- Closes the gap where a turning boss passes through the back plate of a chain guard, to keep out mud and grass.
- Datum: the boss's axis and the plate's chain-side face.
- Boss: 80 mm in diameter, up to 250 rpm.
- Hole in the plate: 84 mm.
- On the chain side, the chain's inner edge runs at 54.8 mm radius, and the wheel's face is 8.6 mm from the plate.
- No pressure to hold; splashes, grit and hosing from one side, chain oil from the other.
- It should add no drag that matters, and be cheap to replace.
- Quantity: 600 a year.

A moulded shaft seal would need a housing and a finer boss than this job deserves. A flat ring of 2 mm rubber sheet is enough, cut with a steel-rule die. It is NBR because chain oil reaches it.

The bore is 80 mm, the same as the boss, so the lip only touches it. Only 2 mm of the lip stands free inside the plate's hole, which keeps the lip from folding over. The rubbing speed is modest: π x 0.08 x 250 / 60 = 1.05 m/s.

A tighter bore drags. At 79.4 mm the boss squeezes the glued ring by 0.3 mm all round, which is taken up over some 4.6 mm of rubber, the free lip and as much again of the glued band. At a modulus of about 4 MPa that presses with 4 x 0.3 / 4.6 = 0.26 MPa, or 131 N over the whole 2 mm wide contact. With a friction coefficient of 0.5 this gives 66 N at 40 mm radius: 2.6 N m, about 5% of the 54 N m that drive the boss, and 69 W of heat at the lip. At 80 mm nothing is squeezed, as long as the ring is centred on the boss's axis when it is glued. The boss is not there yet, as its wheel would cover the ring, so an 80 mm plug on the bare 25 mm shaft takes its place until the glue holds.

The plug also takes up what the die cuts amiss. The bore may come out up to 0.8 mm small, but not large. The ring, 10 mm wide and 2 mm thick, then stretches over the plug with 4 x 10 x 2 x 0.8 / 80 = 0.8 N, and presses on the boss with 2 x π x 0.8 = 5 N in all. That drags with 0.5 x 5 x 0.04 = 0.1 N m, 0.2% of the 54 N m, which doesn't matter.

The outside is 100 mm. That gives a band 8 mm wide to glue to the plate, and ends at 50 mm radius, 4.8 mm inside the chain. Its life in grit is still to be tested.

CAD program (FreeCAD, mm):

```python
"""Case wiper. It shuts the gap between the case's back and the chain wheel's boss, which it only touches."""

import FreeCAD as App
import Part
from FreeCAD import Vector

WHEEL_BOSS_D = 80
WIPER_D = 100
WIPER_BORE = WHEEL_BOSS_D  # +0 / -0.8; a squeezed lip would drag, so the ring is glued on round a plug of the boss's size
WIPER_T = 2

ring = Part.makeCylinder(WIPER_D / 2, WIPER_T)
ring = ring.cut(Part.makeCylinder(WIPER_BORE / 2, WIPER_T))

result = ring
Part.show(result)
```
